We need the rigid top of a soft vacuum gripper, 3,000 a year. It hangs from a robot bracket, closes a silicone cup and feeds it air.

Datum: centre of the plane where the cup's rim seats, z up, 0° at one bracket screw.

- **Bracket:** flat at z = 10; four M5 on a 30 mm circle.
- **Fitting:** central G1/8, 6 mm of thread, washer sealing at z = 10.
- **Cup:** 56 mm outside, 51 mm bore. Its inward bead has a 44 mm bore and is 6.8 mm high at the root. Three keys, 4 mm wide, reach in to radius 22 between z = −11 and −9, at −77°, 43° and 163°, and rise slightly under vacuum.
- **Cup floor:** drawn up, it forms a bowl 45 mm across at z = −11 and 13 mm deep. It must not block the air.

Pressure runs from −0.7 to +0.3 bar, with proof at +0.5. The cup changes by hand, without glue. The gripper is washed.

The cap must hold a stretchy cup against 0.05 N/mm² × 2,043 mm² = 102 N at proof, yet let it peel off. A spigot does this. Its 45 mm neck stretches the bead by 1 mm to seal, and a 51 mm barb catches it over 3 mm. The groove is 7 mm wide, so the bead drops in on a straight push, and the nose tapers to 47 mm as a lead-in.

Below the barb, three 4.2 mm slots take the keys, with 1 mm of headroom for their rise. The underside is a spherical dish that backs the drawn-in floor, and a cross of 0.5 mm deep grooves keeps the port open behind it.

The port thread goes through. The M5 holes are blind, with at least 1.7 mm of metal left above the grooves, so the chamber stays tight.

Nearly all of this is round, so I turn it from 6061-T6 and mill only the holes, slots and grooves. Anodising suits the washing.

CAD program (build123d, mm):

```python
"""Cap. Origin: the middle of the shoulder that the cup's rim lies against."""

import math
from build123d import *

OUTER_D = 56  # cap and cup are flush
CAP_H, BEVEL = 10, 6
EDGE_BREAK = 0.2
CAP_TURN = -13  # the bolt pattern against the fingers, set by the keys
PORT_D = 9.728
PORT_MOUTH_D = 10.4
PORT_L = 8  # the fitting's 6 of thread and 2 to spare
THROAT_CHAMFER = 0.7  # keeps the thread's end away from the cup's floor
MOUNT_D = 5
MOUNT_COUNT, MOUNT_CIRCLE_D = 4, 30
MOUNT_MOUTH_D = 5.4
MOUNT_THREAD_DEPTH, MOUNT_DRILL_DEPTH = 7, 8.5  # blind, so that the chamber stays tight
MOUNT_DRILL_D, DRILL_POINT = 4.2, 140
SPIGOT_D, SPIGOT_H = 51, 11  # the spigot is a neck, a barb of this diameter, and a nose
NECK_D, GROOVE_W = 45, 7  # the groove is wider than the bead, so that a straight push latches it
BARB_LAND, BARB_ROUND = 1, 0.4
NOSE_D, NOSE_ROUND = 47, 0.6  # where the lead-in begins
DISH_MOUTH_D = 45  # a bowl of the drawn-in floor's shape: from about -0.5 bar on it backs the floor and ends its stretch
VENT_D, VENT_DEPTH = 5, 0.5  # a cross of shallow grooves keeps the port open to the whole chamber behind the floor
KEY_W = 4
KEY_PLAY = 0.2
FINGER_COUNT, FIRST_FINGER = 3, -90
OUTER_R = OUTER_D / 2
DISH_DEPTH = CAP_H + SPIGOT_H - PORT_L  # at the port's edge
SLOT_W = KEY_W + KEY_PLAY
SLOT_DEPTH = SPIGOT_H - GROOVE_W - BARB_LAND  # up to the barb's land
MOUNT_POINT_H = MOUNT_DRILL_D / 2 / math.tan(math.radians(DRILL_POINT / 2))
FIRST_SLOT = FIRST_FINGER - CAP_TURN
DISH_Z = DISH_DEPTH / 2 - SPIGOT_H - (DISH_MOUTH_D**2 - PORT_D**2) / (8 * DISH_DEPTH)
DISH_R = math.hypot(DISH_MOUTH_D / 2, SPIGOT_H + DISH_Z)
VENT_PATH_R = DISH_R + VENT_DEPTH - VENT_D / 2
THROAT_Z = CAP_H - PORT_L + THROAT_CHAMFER  # where the port's inner chamfer, in which the vents end, meets its thread


def corner(sketch, r, z):
    """The corner of a half section that lies at radius r and height z."""
    return sketch.vertices().sort_by_distance((r, z, 0))[0]


barb, nose = (SPIGOT_D / 2, -GROOVE_W), (NOSE_D / 2, -SPIGOT_H)
dish_mouth, dish_top = (DISH_MOUTH_D / 2, -SPIGOT_H), (0, DISH_Z + DISH_R)
with BuildPart() as cap:
    # Bevelled disc, spigot with its neck, barb and nose, and dish
    with BuildSketch(Plane.XZ) as section:
        with BuildLine():
            Polyline(
                dish_top,
                (0, CAP_H),
                (OUTER_R - BEVEL, CAP_H),
                (OUTER_R, CAP_H - BEVEL),
                (OUTER_R, 0),
                (NECK_D / 2, 0),
                (NECK_D / 2, -GROOVE_W),
                barb,
                (SPIGOT_D / 2, -GROOVE_W - BARB_LAND),
                nose,
                dish_mouth,
            )
            TangentArc(dish_top, dish_mouth, tangent=(1, 0))
        make_face()
        chamfer(corner(section, OUTER_R, 0), EDGE_BREAK)
        fillet(corner(section, *barb), BARB_ROUND)
        fillet([corner(section, *nose), corner(section, *dish_mouth)], NOSE_ROUND)
    revolve(axis=Axis.Z)

    # Air port, chamfered outside and in the dish
    with Locations((0, 0, CAP_H)):
        CounterSinkHole(PORT_D / 2, PORT_MOUTH_D / 2, counter_sink_angle=90)
    with Locations((0, 0, THROAT_Z)):
        Cone(PORT_D, 0, PORT_D, mode=Mode.SUBTRACT)

    # Vent grooves across the dish
    with Locations(Plane.XZ.shift_origin((0, 0, DISH_Z)), Plane.YZ.shift_origin((0, 0, DISH_Z))):
        Torus(VENT_PATH_R, VENT_D / 2, mode=Mode.SUBTRACT)

    # Slots for the cup's keys
    with BuildSketch(Plane.XY.offset(-SPIGOT_H)):
        with PolarLocations(NOSE_D / 2, FINGER_COUNT, FIRST_SLOT):
            Rectangle(2 * SLOT_W, SLOT_W)
    extrude(amount=SLOT_DEPTH, mode=Mode.SUBTRACT)

    # Mounting threads, each over its tap drill's hole
    with PolarLocations(MOUNT_CIRCLE_D / 2, MOUNT_COUNT):
        with Locations((0, 0, CAP_H)):
            CounterSinkHole(MOUNT_D / 2, MOUNT_MOUTH_D / 2, MOUNT_THREAD_DEPTH, counter_sink_angle=90)
            Hole(MOUNT_DRILL_D / 2, MOUNT_DRILL_DEPTH)
        with Locations((0, 0, CAP_H - MOUNT_DRILL_DEPTH - MOUNT_POINT_H / 2)):
            Cone(0, MOUNT_DRILL_D / 2, MOUNT_POINT_H, mode=Mode.SUBTRACT)

result = cap.part
```
